The fixed body of a linear stage that scans 4 kg. Heights are from the table; x runs along the travel and y across it, from the centre.
- Table: M6 threads on a 25 mm grid.
- Two fixed rails, 250 x 8.3 x 8 mm: undersides at height 28.5, M3 holes at y ±54.5, 25 mm pitch. Front rail's back at y -58; rear rail pushed inward against play.
- Moving magnet track: y ±24, from height 15.5. Carriage over rails: above 38.5.
- Coil bar: foot at height 17.5, M3 holes at y -43.5, x ±11 and ±33.
- Read head, 22 x 13.5 x 16 mm, back corners chamfered 3 mm: foot at 11.5, back at y 39, M2 holes at x ±6, y 36.
- Bumper, 8 mm thick, around the read head at height 17.5: 1.7 kN along x in a runaway (estimate).
- D-subs at one end: 9-pin at y ±41, height 9; 15-pin at y 0, height 7.5.
- Limit board, 88 x 24 mm: underside at height 10, on 0.3 mm washers, M2 holes at x ±27, y 0.
- Wire cover: underside at height 11.5, M2.5 holes at x 68 and 100, y ±10.
- Earth lug: M3 screw at x 20, y -17, height 7.5.
- Floor plug: 12.1 mm knurled shank, pressed in at x -95.5, y 17.5.
- Shipping lock, two M4 holes 20 mm apart: screwed to the base's end at y -56, height 25; stowed at height 17.5, holes at x 65 and 85, y -36.
- 300 a year.

The base must hold two rails parallel and let a magnet track pass between them. I mill it from 7075 plate, with both rail seats and their walls cut in one set-up, and anodise it. The earth lug's seat is masked, so that the lug touches bare metal.

The front wall locates its rail. The rear wall stands 0.3 mm off, and ten M3 set screws through it push that rail inward at mid-height. A channel 51 mm wide leaves 1.5 mm beside the track and 4 mm below it. The wire troughs lie deeper still.

Round the read head a block 8 mm high is left standing, so the bumper pushes on it and not on the head. Its side walls are 4.5 mm thick. The weaker one is 16.5 mm long, as the trough for the head's cable cuts its end: 1700 N × 4 mm / 55.7 mm³ = 122 MPa, which 7075 bears easily.

The corners of the head's well have 3 mm radii, so that the head's back lies against the wall. At the troughs' 4.5 mm they would touch the head's chamfers first and hold its back 0.11 mm off.

The underside is relieved by 0.5 mm over the middle 65 mm. The base therefore rests on two outer bands, where the eight M6 holes are, and can't rock on its centre.

The part in FreeCAD (millimetres):

```python
"""Base."""

import math
import FreeCAD as App
import Part
from FreeCAD import Vector

UP = Vector(0, 0, 1)
RIGHT = Vector(1, 0, 0)
BACK = Vector(0, 1, 0)
PITCH = {2: 0.4, 2.5: 0.45, 3: 0.5, 4: 0.7, 5: 0.8, 6: 1}
CLEAR = {2: 2.4, 2.5: 2.9, 3: 3.4, 4: 4.5, 6: 6.6}
HEAD_ROOM = {2: 4.2, 3: 6, 4: 8, 6: 11}


def pm(*sizes):
    return sorted({s * size for size in sizes for s in (-1, 1)})


def row(count, pitch):
    return [(i - (count - 1) / 2) * pitch for i in range(count)]


def at(xs, ys, z):
    return [Vector(x, y, z) for x in xs for y in ys]


def drill(points, out, d, depth):
    """Cutters for like holes, from their mouths inwards; out is the way these face."""
    return [Part.makeCylinder(d / 2, depth, p, out * -1) for p in points]


def threads(points, out, m, depth, through=False):
    """Cutters for tapped holes; a blind thread is drilled two pitches deeper."""
    holes = drill(points, out, m, depth)
    if not through:
        holes += drill(points, out, m - PITCH[m], depth + 2 * PITCH[m])
    return holes


def screw_holes(points, out, m, depth, sunk=0):
    holes = drill(points, out, CLEAR[m], depth)
    if sunk:
        holes += drill(points, out, HEAD_ROOM[m], sunk)
    return holes


LENGTH = 250
WIDTH = 125
WALL_Y, WALL_Z, SEAT_Y, SEAT_Z, LEDGE_Y, LEDGE_Z, FLOOR_Z = 58, 37.5, 50, 28.5, 25.5, 17.5, 11.5
RELIEF_Y = 32.5
RELIEF = 0.5
PRELOAD_GAP = 0.3
PLUG_AT = (-95.5, 17.5)
SCALLOP_D = 20
PLUG_HOLE = 12
GUIDE_Y = 49
RAIL_H = 8
RAIL_HOLE_Y = 5.5
RAIL_PITCH = 25
GUIDE_Z = SEAT_Z + RAIL_H / 2
RAIL_XS = row(10, RAIL_PITCH)
POLE_PITCH = 20.25
COIL_EYE = (3, 26)
COIL_BUILD = 11
COIL_XS = row(3, POLE_PITCH * 4 / 3)
THERMISTOR_XS = [x - COIL_EYE[0] / 2 - COIL_BUILD for x in COIL_XS]  # each bead lies against the corner of its coil
HEAD = (22, 13.5, 16)
HEAD_SCREW_Y = 36
HEAD_GAP = 0.5
WELL_R = 3  # clears the chamfers at the head's back
OUTLET = (10, 6, 9)
BOARD = (88, 24, 1.6)
BOARD_Z = 10
BOARD_PLUG_Y = -4
WASHER_T = 0.3
ABUTMENT_X = 16
ABUTMENT_Y = 43.5
BUMPER_T = 8
LOCK_AT = (75, -36)
LOCK_LOW = (-56, 25)
LOCK_HIGH = (-44, 41)
LOCK_SPAN = math.dist(LOCK_LOW, LOCK_HIGH)
TROUGH_W = 9
TROUGH_Z = 4.5
TROUGH_Y = 21
LEADS_Y = -26
CABLE_Y = 22.5
CROSSING_X = 82
BAY_X = 107
BAY_Z = 2
BAY_R = 5.5
EARTH_AT = (20, -17, 7.5)
DSUB = {9: (30.8, 25, 16.9), 15: (39.1, 33.3, 25.2)}  # IEC 60807 D-sub: flange, screw centres, shell
JACK_WALL = 2.5
SOCKETS = MOTOR_SOCKET, ENCODER_SOCKET, LIMIT_SOCKET = (-41, 9, 9), (0, 7.5, 15), (41, 9, 9)
PRELOAD = threads(at(RAIL_XS, [WIDTH / 2], GUIDE_Z), BACK, 3, WIDTH / 2 - WALL_Y - PRELOAD_GAP, True)
JACKS = threads([Vector(LENGTH / 2, y + d, z) for y, z, pins in SOCKETS for d in pm(DSUB[pins][1] / 2)], RIGHT, 3, 5)
HEAD_SCREWS = threads(at(pm(6), [HEAD_SCREW_Y], FLOOR_Z), UP, 2, 4.5)
BOARD_SCREWS = threads(at(pm(27), [0], BOARD_Z - WASHER_T), UP, 2, 5)
COVER_SCREWS = threads(at([68, 100], pm(10), FLOOR_Z), UP, 2.5, 4.5)
EARTH = threads([Vector(*EARTH_AT)], UP, 3, EARTH_AT[2] - RELIEF, True)
LOCK_STOWED = threads([Vector(LOCK_AT[0] + x, LOCK_AT[1], LEDGE_Z) for x in pm(LOCK_SPAN / 2)], UP, 4, 7.5)
BASE_LOCK = threads([Vector(LENGTH / 2, *LOCK_LOW)], RIGHT, 4, 7.2)
TABLE_BOLTS = screw_holes(at(pm(50, 100), pm(37.5), LEDGE_Z), UP, 6, LEDGE_Z, 7)  # M6 on the 25 mm optical table grid
FIXED_RAILS = threads(at(RAIL_XS, pm(GUIDE_Y + RAIL_HOLE_Y), SEAT_Z), UP, 3, 6)
COIL_BAR = threads(at(row(4, 22), [-43.5], LEDGE_Z), UP, 3, 6.5)
FLOOR_PLUG = drill([Vector(*PLUG_AT, FLOOR_Z)], UP, PLUG_HOLE, FLOOR_Z)
TOOLING_HOLE = drill([Vector(-75, -20, FLOOR_Z)], UP, 3, 4)
BASE_HOLES = [
    TABLE_BOLTS, FIXED_RAILS, COIL_BAR, FLOOR_PLUG, TOOLING_HOLE,
    PRELOAD, JACKS, HEAD_SCREWS, BOARD_SCREWS, COVER_SCREWS, EARTH, LOCK_STOWED, BASE_LOCK]


def pocket(x0, x1, y0, y1, r, floor):
    """A pocket with round corners, given by its edges and floor."""
    box = Part.makeBox(x1 - x0, y1 - y0, SEAT_Z - floor, Vector(x0, y0, floor))
    return box.makeFillet(r, [e for e in box.Edges if e.BoundBox.ZLength > 1])


def trough(way, blind=True):
    """A trough along a way: round at a blind start, square where it runs into another pocket."""
    r = TROUGH_W / 2
    way = [Vector(x, y, TROUGH_Z) for x, y in way]
    steps = [(b - a).normalize() for a, b in zip(way, way[1:])]
    edges = []
    starts, ends = [], []
    for side in (1, -1):
        offsets = [Vector(-s.y, s.x, 0) * (side * r) for s in steps]
        start = way[0] + offsets[0]
        starts.append(start)
        for i in range(len(steps) - 1):
            p, n, m = way[i + 1], offsets[i], offsets[i + 1]
            if steps[i].cross(steps[i + 1]).z * side > 0:  # inside of the bend
                corner = p + (n + m) * (r * r / (r * r + n.dot(m)))
                edges.append(Part.LineSegment(start, corner).toShape())
                start = corner
            else:
                middle = p + (n + m).normalize() * r
                edges.append(Part.LineSegment(start, p + n).toShape())
                edges.append(Part.Arc(p + n, middle, p + m).toShape())
                start = p + m
        end = way[-1] + offsets[-1]
        edges.append(Part.LineSegment(start, end).toShape())
        ends.append(end)
    edges.append(Part.LineSegment(*ends).toShape())
    if blind:
        edges.append(Part.Arc(starts[0], way[0] - steps[0] * r, starts[1]).toShape())
    else:
        edges.append(Part.LineSegment(*starts).toShape())
    outline = Part.Wire(Part.sortEdges(edges)[0])
    return Part.Face(outline).extrude(Vector(0, 0, SEAT_Z - TROUGH_Z))


def troughs():
    """Ways for the wires, below the moving magnet track"""
    end = BAY_X + TROUGH_W / 2
    return [trough([(THERMISTOR_XS[0] - 2, LEADS_Y), (34, LEADS_Y), (44, -TROUGH_Y), (end, -TROUGH_Y), (end, MOTOR_SOCKET[0])]),
            trough([(-OUTLET[0] / 2, CABLE_Y), (30, CABLE_Y), (64, 0), (end, 0)]),
            trough([(BOARD[0] / 2, BOARD_PLUG_Y), (50, BOARD_PLUG_Y - 2), (62, -TROUGH_Y)]),
            trough([(CROSSING_X, -TROUGH_Y), (CROSSING_X, TROUGH_Y), (end, TROUGH_Y), (end, LIMIT_SOCKET[0])], blind=False)]


def bays():
    """Room behind the three connectors"""
    cutters = []
    for y, z, pins in SOCKETS:
        half = DSUB[pins][1] / 2 - JACK_WALL
        cutters.append(pocket(BAY_X, LENGTH / 2 + 8, y - half, y + half, BAY_R, BAY_Z))
    return cutters


def base_pockets():
    """The read head lies against the back of its well, clear of the ends, which take the bumper's load"""
    x, y, z = EARTH_AT
    r = TROUGH_W / 2
    return [
        # well for the read head
        pocket(*pm(HEAD[0] / 2 + HEAD_GAP), LEDGE_Y - TROUGH_W, LEDGE_Y + HEAD[1], WELL_R, FLOOR_Z),
        # board pocket
        pocket(*pm(BOARD[0] / 2 + 1), *pm(BOARD[1] / 2 + 1), r, BOARD_Z - WASHER_T),
        # seat of the earth lug
        pocket(x - r, x + 24, -TROUGH_Y - r, y + r, r, z),
        # seat of the wire cover
        pocket(BAY_X, LENGTH / 2 + 8, *pm(LIMIT_SOCKET[0] + DSUB[9][1] / 2 - JACK_WALL), BAY_R, FLOOR_Z),
    ] + bays() + troughs()


section = [
    (-WIDTH / 2, 0), (-RELIEF_Y, 0), (-RELIEF_Y, RELIEF), (RELIEF_Y, RELIEF), (RELIEF_Y, 0), (WIDTH / 2, 0),
    (WIDTH / 2, WALL_Z), (WALL_Y + PRELOAD_GAP, WALL_Z), (WALL_Y + PRELOAD_GAP, SEAT_Z),
    (SEAT_Y, SEAT_Z), (SEAT_Y, LEDGE_Z), (LEDGE_Y, LEDGE_Z), (LEDGE_Y, FLOOR_Z),
    (-LEDGE_Y, FLOOR_Z), (-LEDGE_Y, LEDGE_Z), (-SEAT_Y, LEDGE_Z), (-SEAT_Y, SEAT_Z),
    (-WALL_Y, SEAT_Z), (-WALL_Y, WALL_Z), (-WIDTH / 2, WALL_Z), (-WIDTH / 2, 0)]
profile = Part.makePolygon([Vector(-LENGTH / 2, y, z) for y, z in section])
base = Part.Face(profile).extrude(Vector(LENGTH, 0, 0))

abutment = Part.makeBox(2 * ABUTMENT_X, ABUTMENT_Y - LEDGE_Y, BUMPER_T, Vector(-ABUTMENT_X, LEDGE_Y, LEDGE_Z))
base = base.fuse(abutment).removeSplitter()

for cutter in base_pockets():
    base = base.cut(cutter).removeSplitter()

scallop = Part.makeCylinder(SCALLOP_D / 2, LEDGE_Z - FLOOR_Z, Vector(*PLUG_AT, FLOOR_Z))
base = base.cut(scallop)

for holes in BASE_HOLES:
    base = base.cut(holes)

result = base.removeSplitter()
Part.show(result)
```
